Needed: the rotating load table of an indoor driverless vehicle, 20 a year. It lies on a ring gear whose top face is 292 mm across, with a centring spigot of 199.84 mm that rises 4 mm; twelve M8 screws pass down through table and gear on a 217 mm circle, the first at 15 degrees. On top stand two bars, each 480 x 40 mm, parallel to x at y = ±138. M10 bolts come down through them at x = ±60 and ±200, and 10 mm dowels at (130, 138) and (-130, -138). The bars carry 90 kg of machinery and a 200 kg load, which can stand 106 mm off centre, and a side load of 200 N acts 1,430 mm above the table. Below, the vehicle's shell has a 460 mm opening that should be covered against chips. The vehicle is 632 mm wide.

A flat disc does all of this, so I cut it by laser from 10 mm S235 plate. The bore is then milled to 200 mm to fit the spigot, and the holes are drilled, reamed and tapped in a jig, because they place the machinery about the table's axis.

The bars' far corners lie 287 mm from the centre. At 610 mm across, the disc carries them whole, covers the shell's opening by 75 mm all round, and stays inside the vehicle's width.

Side load, offset load and shifted machinery overturn it with about 550 Nm. The worst of the twelve M8 screws sees 4 x 550 / (12 x 0.217) = 845 N, which is little for that size. The eight M10 bolts screw into the plate itself. Its 10 mm give one diameter of thread, enough in steel, and no nuts are needed underneath, where nobody could reach them. The disc is powder-coated, with the bore, all the holes and the faces that touch the gear, the bars and the M8 heads masked. A coat of 0.08 mm in the bore would use up the spigot's whole play of 0.16 mm, and under the clamped faces it would creep and slacken the screws.

The model, in build123d:

```python
"""Turntable."""

import math
from functools import cache
from build123d import *

CLEARANCE = {3: 3.4, 4: 4.5, 5: 5.5, 6: 6.6, 8: 9, 10: 11}
LEAD_IN = 0.5
SLEW_OUT_PCD = 217
TABLE_D = 610
TABLE_T = 10
TABLE_BORE = 200
BEARER_Y = 138
BEARER_BOLTS = (-200, -60, 60, 200)
BEARER_DOWEL = 130
UP = (0, 0, 1)
DOWN = (0, 0, -1)
SIDES = (-1, 1)
CUT = Mode.SUBTRACT


def polar(r, angle):
    return r * math.cos(math.radians(angle)), r * math.sin(math.radians(angle))


def circle_of(diameter, count, start=0, centre=(0, 0)):
    return [(centre[0] + x, centre[1] + y) for x, y in (polar(diameter / 2, start + 360 * k / count) for k in range(count))]


def level(points, z):
    return [(x, y, z) for x, y in points]


def at(points, way=DOWN):
    """A place at each point, with its -z along the way that a drill or a screw goes in."""
    return [Plane(origin=p, z_dir=-Vector(way)).location for p in points]


def drum(d, z0, z1, centre=(0, 0), mode=Mode.ADD):
    with Locations((*centre, (z0 + z1) / 2)):
        Cylinder(d / 2, abs(z1 - z0), mode=mode)


def outline(points, plane=Plane.XY):
    """A sketch through the points; a third number rounds that corner."""
    with BuildSketch(plane) as sketch:
        Polygon(*[p[:2] for p in points], align=None)
        for x, y, r in (p for p in points if len(p) == 3):
            fillet(sketch.vertices().sort_by_distance((x, y, 0))[0], r)
    return sketch.sketch


@cache
def turned(*profile):
    """A solid of revolution about z through the points (radius, z)."""
    with BuildPart() as part:
        revolve(outline(profile, Plane.XZ), Axis.Z)
    return part.part


def sink(points, way, *profile):
    with Locations(*at(points, way)):
        add(turned((0, 0), *profile), mode=CUT)


def drill(points, d, depth, way=DOWN):
    sink(points, way, (d / 2, 0), (d / 2, -depth), (0, -depth))


def bore(points, d, depth, way=DOWN):
    """A seat with a lead-in."""
    sink(points, way, (d / 2 + LEAD_IN, 0), (d / 2, -LEAD_IN), (d / 2, -depth), (0, -depth))


BEARER_SCREWS = [(x, side * BEARER_Y) for side in SIDES for x in BEARER_BOLTS]
BEARER_DOWELS = [(BEARER_DOWEL, BEARER_Y), (-BEARER_DOWEL, -BEARER_Y)]

with BuildPart() as part:
    drum(TABLE_D, 0, TABLE_T)
    bore([(0, 0, 0)], TABLE_BORE, TABLE_T, UP)
    drill(level(circle_of(SLEW_OUT_PCD, 12, 15), TABLE_T), CLEARANCE[8], TABLE_T)
    drill(level(BEARER_SCREWS + BEARER_DOWELS, TABLE_T), 10, TABLE_T)

result = part.part
```
